Design the arm that carries the front left rotor of a 249 g folding drone. Datum: the upright hinge axis and the top of the 12 mm washer under the arm's eye; u runs outward, v toward the nose.

- Hinge: 8.2 mm of height up to the cover. Round the bush's foot a 5.5 mm ring on the shell stands 1.2 mm above datum. The eye holds a pressed-in bush (3.5 mm knurl), a spring (7.1 mm outside, 4.6 mm long) and above it a cam with lugs 9.2 mm across and 1.9 mm wide, square to the arm.
- Open, the arm rests against a shell edge at v 9.4, u 5.5 to 12.5. It folds 117° toward the tail. Out to u 13 it passes between the shell's floor, 0.5 mm below datum, and the cover's edge, 6.3 mm above datum.
- Motor: axis at u 82.6, v 6.7; seat 0.7 mm below datum; base 15 mm, bell 17.6 mm, which starts 3.3 mm above the seat; three M1.6 screws on a 9 mm circle; thrust 1.2 N.
- Three 0.7 mm leads and a 0.6 mm coaxial one run to the hinge. The motor's plug is 4.2 x 1.4 mm.
- A strip closes the underside from u 20.5, with M1.4 screws at u 27, 45 and 63, v 4.5.

Leads have to run inside and a strip closes the underside, so the arm is a channel open downward, which a mould core can leave. It is injection moulded in PC-ABS with 1.0 mm walls, 9.9 mm wide and about 10 mm deep.

The motor sits 2.2 mm off the channel's middle, so thrust twists the arm with 1.2 x 2.2 = 2.6 N mm. Five slanting ribs stiffen it, and they stop 4.3 mm above the underside to leave room for the leads. Up to u 19 the side walls grow to 2.4 mm, because there the arm meets its stop.

The eye is stacked: a 1.4 mm chamber takes the leads round the pin, and a 7.5 mm pocket above it holds spring and cam, with keyways for the lugs. The bush presses into a 3.46 mm hole. At the far end, a 19.4 mm cup surrounds the motor's base. Its seat is 1.2 mm thick and has a 3.2 x 5.2 mm slot that passes the plug.

The model, in CadQuery:

```python
"""Front left arm. Heights are those in the craft: the brief's datum lies at z = 38.7. Here v runs toward the tail, so the brief's v are negative."""

import math
import cadquery as cq

WALL = 1.2  # the motor's seat
THIN = 1.0  # the arm's walls and ribs
DRAFT = math.tan(math.radians(1))
COVE, RIB_COVE = 0.6, 0.3  # inside corners between walls, and at the roots of ribs
LEAD_IN = 0.3  # at the mouths of the cam's keyways
FAR = 130  # beyond every piece


class Arm:
    """Sizes of a left arm: u runs along it from the hinge, v across, and heights are those in the craft."""

    def __init__(self, eye, neck, motor, bell, middle, screws, blend, rows, keel):
        self.eye, self.neck = eye, neck
        self.motor, self.bell = motor, bell
        self.middle, self.screws = middle, screws
        self.blend = blend
        self.rows, self.keel = rows, keel

    def under(self, u):
        """Height of the sloping underside."""
        (u0, z0), (u1, z1) = self.keel[-2:]
        return z0 + (z1 - z0) * (u - u0) / (u1 - u0)


FRONT = Arm(eye=38.7, neck=44.6, motor=(82.6, -6.7), bell=48, middle=-4.5, screws=[27, 45, 63], blend=2.5,
            rows=[(0, -5.4, 0.5, 44.6), (9, -9.4, 0.5, 44.6), (14.2, -9.4, 0.5, 44.6), (16.8, -9.4, 0.5, 46.3), (78, -9.4, 0.5, 43.2)], keel=[(16.5, 38.7), (20, 36.3), (95, 32.9)])
CUP_D, CUP_RIM, CUP_SEAT, CUP_RELIEF = 19.4, 7, 10, 21  # rim and motor seat lie this far under the bell's top
LEAD_SLOT = (4.6, 7.8, 5.2)  # in the motor's seat: from and to, inboard of its axis, and width; it passes the motor's plug, 4.2 x 1.4
STRIP_BOSS = 2.3
ROOT_WALL, ROOT_END, RIBS, RIB_LIFT = 2.4, 19, range(27, 64, 9), 4.3  # an arm is thick where it meets its stop, and ribbed against twisting
EYE_D = 12
EYE_H = 7.8
EYE_RING = 9.6
WIRE_ROOM, SPRING_SEAT, SLEEVE_D, SLEEVE_H, POCKET_D = 1.4, 2.3, 5.3, 5.7, 7.5
KEY_ANGLE, WIRE_WINDOW, WIRE_MOUTH = 90, (106, 172), (0.6, 4.55)  # from the arm, with its folding
BUSH_KNURL = 3.5
BUSH_PRESS = 0.04
BUSH_GRIP = 2.8
MOTOR_PCD = 9
PILOT = {1.4: 1.1}  # for thread-forming screws


def both(half):
    """A closed plan from its left half."""
    return half + [(-x, z) for x, z in reversed(half)]


def outline(corners, inset, z):
    """A closed outline through corners (a, b), counterclockwise, drawn in by inset."""
    points = [cq.Vector(a, b, z) for a, b in corners]
    drawn = []
    for before, at, after in zip(points[-1:] + points[:-1], points, points[1:] + points[:1]):
        a, b = (at - before).normalized(), (after - at).normalized()
        drawn.append(at + cq.Vector(0, 0, 1).cross(a + b) * (inset / (1 + a.dot(b))))
    return cq.Wire.makePolygon(drawn, close=True)


def prism(corners, *levels):
    """A solid through an outline at levels (height, inset)."""
    return cq.Workplane(obj=cq.Solid.makeLoft([outline(corners, inset, z) for z, inset in levels], True))


def oblong(a0, a1, b0, b1):
    return [(a0, b0), (a1, b0), (a1, b1), (a0, b1)]


def rod(at, d, z0, z1):
    return cq.Workplane("XY", origin=(*at, z0)).circle(d / 2).extrude(z1 - z0)


def post(at, d, z0, z1):
    """A boss or core pin from its root at z0 to its tip at z1, d across there."""
    height = abs(z1 - z0)
    root, tip = d / 2 + height * DRAFT * 0.7, d / 2
    lower, upper = (root, tip) if z1 > z0 else (tip, root)
    return cq.Workplane(obj=cq.Solid.makeCone(lower, upper, height, cq.Vector(*at, min(z0, z1)), cq.Vector(0, 0, 1)))


def pilot(at, screw, mouth, depth):
    """The cored hole for a thread-forming screw, from its mouth at that height; depth has a sign."""
    return post(at, PILOT[screw] - 0.06, mouth, mouth + depth)


def polar(radius, angle, about=(0, 0)):
    return about[0] + radius * math.cos(math.radians(angle)), about[1] + radius * math.sin(math.radians(angle))


def sector(about, r0, r1, a0, a1):
    steps = max(round(abs(a1 - a0) / 40), 1)
    angles = [a0 + (a1 - a0) * k / steps for k in range(steps + 1)]
    return [polar(r1 / math.cos(math.radians((a1 - a0) / steps / 2)), a, about) for a in angles] + [polar(r0, a, about) for a in angles[::-1]]


def arm_bar(arm, inset=0.0):
    """The bar of a left arm, reaching below its underside; with an inset, the channel in it."""
    low, sections = arm.keel[-1][1] - 2, []
    for k, (u, v0, v1, top) in enumerate(arm.rows):
        if inset and k == 0:
            share = (EYE_D / 2 - 0.2) / arm.rows[1][0]
            u, v0, v1, top = (a + (b - a) * share for a, b in zip(arm.rows[0], arm.rows[1]))
        elif inset and k < len(arm.rows) - 1 and arm.neck in (top, arm.rows[k - 1][3]) and arm.rows[k + 1][3] != top:
            u += inset
        top, edge = top - inset, 0.45
        half = [(inset - (arm.eye - low) * DRAFT, low), (inset + (top - edge - arm.eye) * DRAFT, top - edge), (inset + (top - arm.eye) * DRAFT + edge, top)]
        corners = [(v1 - a, z) for a, z in half] + [(v0 + a, z) for a, z in half[::-1]]
        sections.append(cq.Wire.makePolygon([cq.Vector(u, v, z) for v, z in corners], close=True))
    return cq.Workplane(obj=cq.Solid.makeLoft(sections, True))


def under_keel(arm):
    """All that lies under an arm."""
    line = [(-FAR, arm.eye), *arm.keel[:-1], (FAR, arm.under(FAR))]
    return cq.Workplane("XZ").polyline(line + [(FAR, -FAR), (-FAR, -FAR)]).close().extrude(FAR, both=True)


def motor_holes(arm):
    return [polar(MOTOR_PCD / 2, a, arm.motor) for a in (0, 120, 240)]


def arm_holes(arm):
    """Holes through the eye and the motor's seat"""
    (u, v), seat, grip = arm.motor, arm.bell - CUP_SEAT, arm.eye + WIRE_ROOM + BUSH_GRIP
    holes = [rod((0, 0), BUSH_KNURL - BUSH_PRESS, arm.eye, grip), post((0, 0), BUSH_KNURL - BUSH_PRESS, arm.eye + EYE_H, grip)]
    holes += [rod(arm.motor, 4, seat - 2, seat + 1), *(rod(at, 1.8, seat - 2, seat + 1) for at in motor_holes(arm))]
    near, far, width = LEAD_SLOT
    slot = cq.Workplane("XY", origin=(u - (near + far) / 2, v, seat - 2)).rect(far - near, width).extrude(3).edges("|Z").fillet(0.7)
    return holes + [slot]


def blended(arm, centre, d, reach, radius, z0, z1):
    """A round boss, d across at its top, with a radius into each side of the bar, which leaves it toward u = reach."""
    (u, v), (_, v0, v1, _), flare = centre, arm.rows[2], (z1 - z0) * DRAFT * 0.7
    plan = (
        cq.Sketch()
        .push([centre])
        .circle(d / 2 + flare)
        .reset()
        .push([((u + reach) / 2, (v0 + v1) / 2)])
        .rect(abs(reach - u), v1 - v0 + 2 * (flare - (z1 - arm.eye) * DRAFT - 0.02))
        .reset()
        .clean()
        .vertices(cq.selectors.BoxSelector((reach + 1, v - d, -1), (u, v + d, 1)))
        .fillet(radius)
        .reset()
    )
    return cq.Workplane("XY", origin=(0, 0, z0)).placeSketch(plan).extrude(z1 - z0, taper=0.7)


def arm_root(arm):
    """The thick walls round the leads' tunnel"""
    (_, at_eye, _, _), (bend, v0, v1, _), (step, *_) = arm.rows[:3]
    low, top, eye, end = arm.keel[-1][1] - 3, arm.bell + 3, EYE_D / 2, ROOT_END + 1
    mouth = at_eye + (v0 - at_eye) * eye / bend + ROOT_WALL, -min(WIRE_MOUTH)
    plan = [(0, mouth[0]), (eye + 0.6, mouth[0]), (11, v0 + ROOT_WALL), (end, v0 + ROOT_WALL), (end, v1 - ROOT_WALL), (11, v1 - ROOT_WALL), (eye + 0.6, mouth[1]), (0, mouth[1])]
    tunnel = prism(plan, (low, -0.1), (arm.neck - ROOT_WALL, 0.05)).union(
        prism(oblong(step + ROOT_WALL, end, v0 + ROOT_WALL, v1 - ROOT_WALL), (low, -0.05), (top, 0.2))
    )
    return prism(oblong(0, ROOT_END, -20, 20), (low, -0.3 + (top - low) * DRAFT), (top, -0.3)).cut(tunnel)


def arm_ribs(arm):
    """A zigzag across the channel, above the leads"""
    half = (arm.rows[2][2] - arm.rows[2][1]) / 2
    slant = math.degrees(math.atan2(2 * half, RIBS.step))
    bar = oblong(-RIBS.step / 2 - 2.2, RIBS.step / 2 + 2.2, -THIN / 2, THIN / 2)
    return [
        prism(bar, (arm.under(u) + RIB_LIFT, 0.04), (arm.bell + 3, -0.08))
        .rotate((0, 0, 0), (0, 0, 1), slant * (-1) ** k)
        .translate((u, arm.middle, 0))
        for k, u in enumerate(RIBS)
    ]


def arm_channel(arm):
    """The hollow under a left arm and its cup"""
    seat = arm.bell - CUP_SEAT
    bar, ribs = arm_bar(arm, THIN), arm_ribs(arm)
    channel = bar
    for rib in ribs:
        channel = channel.cut(rib)

    # the roots of the ribs are the edges that neither the bar nor a rib has by itself
    own = cq.Compound.makeCompound([edge for body in (bar, *ribs) for edge in body.edges().vals()])
    channel = channel.edges().filter(lambda e: own.distance(cq.Vertex.makeVertex(*e.Center().toTuple())) > 0.01).fillet(RIB_COVE)

    channel = channel.cut(post(arm.motor, CUP_RELIEF + 2 * THIN, arm.bell, seat - WALL))
    channel = channel.union(post(arm.motor, CUP_D - 2 * THIN, arm.keel[-1][1] - 2, seat - WALL).faces(">Z").edges().fillet(COVE))
    channel = channel.cut(arm_root(arm))
    for u in arm.screws:
        channel = channel.cut(post((u, arm.middle), 3, arm.bell + 3, arm.under(u) + STRIP_BOSS))
        channel = channel.union(pilot((u, arm.middle), 1.4, arm.under(u) + STRIP_BOSS, 4.7))
    return channel


def wire_way(arm):
    """Takes the leads round the pin on the side to which the arm folds, so that folding slackens them, and out between two round edges"""
    low, high, rim = arm.eye - 1, arm.eye + WIRE_ROOM, (EYE_D - THIN) / 2
    near, far = WIRE_MOUTH
    way = cq.Workplane("XY", origin=(0, 0, low)).polyline(sector((0, 0), 4, EYE_D / 2 + 1, *WIRE_WINDOW)).close().extrude(high - low)
    for a in WIRE_WINDOW:
        way = way.cut(rod(polar(rim, a), THIN + 0.1, low, high))
    mouth = cq.Workplane("XY", origin=(1, -far, low)).rect(EYE_D / 2 - 0.8, far - near, centered=False).extrude(high - low)
    return way.union(rod((0, 0), EYE_D - 2 * THIN, low, high)).union(mouth)


def spring_pocket(arm):
    """For spring and cam, with the cam's keyways"""
    eye = arm.eye
    keyway = both([(1.05, eye + EYE_H - 2.2), (1.05, eye + EYE_H - LEAD_IN), (1.05 + 2 * LEAD_IN, eye + EYE_H + LEAD_IN)])
    keys = cq.Workplane("YZ").polyline(keyway).close().extrude(EYE_RING / 2 + 0.1, both=True).rotate((0, 0, 0), (0, 0, 1), KEY_ANGLE)
    return (
        post((0, 0), POCKET_D - 0.1, eye + EYE_H + 1, eye + SPRING_SEAT)
        .union(keys)
        .cut(post((0, 0), SLEEVE_D, eye + SPRING_SEAT, eye + SLEEVE_H))
    )


def left_arm(arm):
    low, seat, rim, eye = arm.keel[-1][1] - 2, arm.bell - CUP_SEAT, arm.bell - CUP_RIM, arm.eye
    part = (
        arm_bar(arm)
        .union(post((0, 0), EYE_D - 0.2, eye - 1, arm.neck))
        .union(blended(arm, arm.motor, CUP_D, arm.motor[0] - CUP_D + 2, arm.blend, low, rim))
        .union(rod((0, 0), EYE_RING, arm.neck, eye + EYE_H))
        .cut(post(arm.motor, CUP_RELIEF, arm.bell, rim))
        .cut(post(arm.motor, CUP_D - 2 * THIN, arm.bell, seat).faces("<Z").edges().fillet(COVE))
        .cut(arm_channel(arm))
        .cut(wire_way(arm))
        .cut(spring_pocket(arm))
        .cut(under_keel(arm))
    )
    for hole in arm_holes(arm):
        part = part.cut(hole)
    return part


result = left_arm(FRONT)
```
